- Keeps a flame alight in the gas that flows down from a catalyst pack in a rocket engine. A spark plug fires 12 mm below it, near the wall.
- Sits in a round recess of 143 mm, 3.3 mm deep, on a ledge with a 134 mm opening.
- The chamber above also has a 134 mm opening and closes the recess.
- Runs up to 600 K hotter than the wall round it, in burns of 14 s.
- Two a year; can't be reached once the engine is welded.

A flame needs slow, swirling gas to hold on to, and solid strips across the flow leave that in their wake. The disc has three rings of curved slots, 9 mm wide, at radii of 20, 39 and 58 mm, and a 9 mm hole in the middle. Between them stand rings about 10 mm wide. Some 40 % of the passage stays open.

Four webs of about 7 mm in each ring of slots tie the disc together, so it is one piece with no welds in the flame.

It must lie loose. At 600 K above the wall, 141 mm of 316 grows about 1.5 mm, and the recess leaves 2 mm. At 3 mm thick it also has 0.3 mm of height to spare. Its rim rests 3.5 mm deep on the ledge, or 2.5 mm where it has slid to one side. Laser cutting from sheet suits the curved slots and needs no tooling.

CAD program (FreeCAD, mm):

```python
"""Flameholder. The flame stands in the wake of its rings. It lies loose in its recess, under the chamber above"""

import math
import FreeCAD as App
import Part
from FreeCAD import Vector

HOLDER_D, HOLDER_T, HOLDER_SLOT, HOLDER_RADII, HOLDER_SLOTS, HOLDER_WEB = 141, 3, 9, (20, 39, 58), 4, 7


def polar(r, angle):
    return Vector(r * math.cos(angle), r * math.sin(angle), 0)


def arc_slot(r, span):
    """A round-ended slot along an arc of radius r, centred on +x"""
    a = math.radians(span / 2)
    w = HOLDER_SLOT / 2
    start, end = polar(r, -a), polar(r, a)
    wire = Part.Wire([
        Part.Arc(polar(r + w, -a), polar(r + w, 0), polar(r + w, a)).toShape(),
        Part.Arc(polar(r + w, a), end + polar(w, a + math.pi / 2), polar(r - w, a)).toShape(),
        Part.Arc(polar(r - w, a), polar(r - w, 0), polar(r - w, -a)).toShape(),
        Part.Arc(polar(r - w, -a), start + polar(w, -a - math.pi / 2), polar(r + w, -a)).toShape(),
    ])
    return Part.Face(wire).extrude(Vector(0, 0, HOLDER_T))


holder = Part.makeCylinder(HOLDER_D / 2, HOLDER_T)
cuts = [Part.makeCylinder(HOLDER_SLOT / 2, HOLDER_T)]
for r in HOLDER_RADII:
    span = 360 / HOLDER_SLOTS - math.degrees((HOLDER_SLOT + HOLDER_WEB) / r)
    slot = arc_slot(r, span)
    for k in range(HOLDER_SLOTS):
        cuts.append(slot.rotated(Vector(0, 0, 0), Vector(0, 0, 1), k * 360 / HOLDER_SLOTS))
holder = holder.cut(cuts)

result = holder
Part.show(result)
```
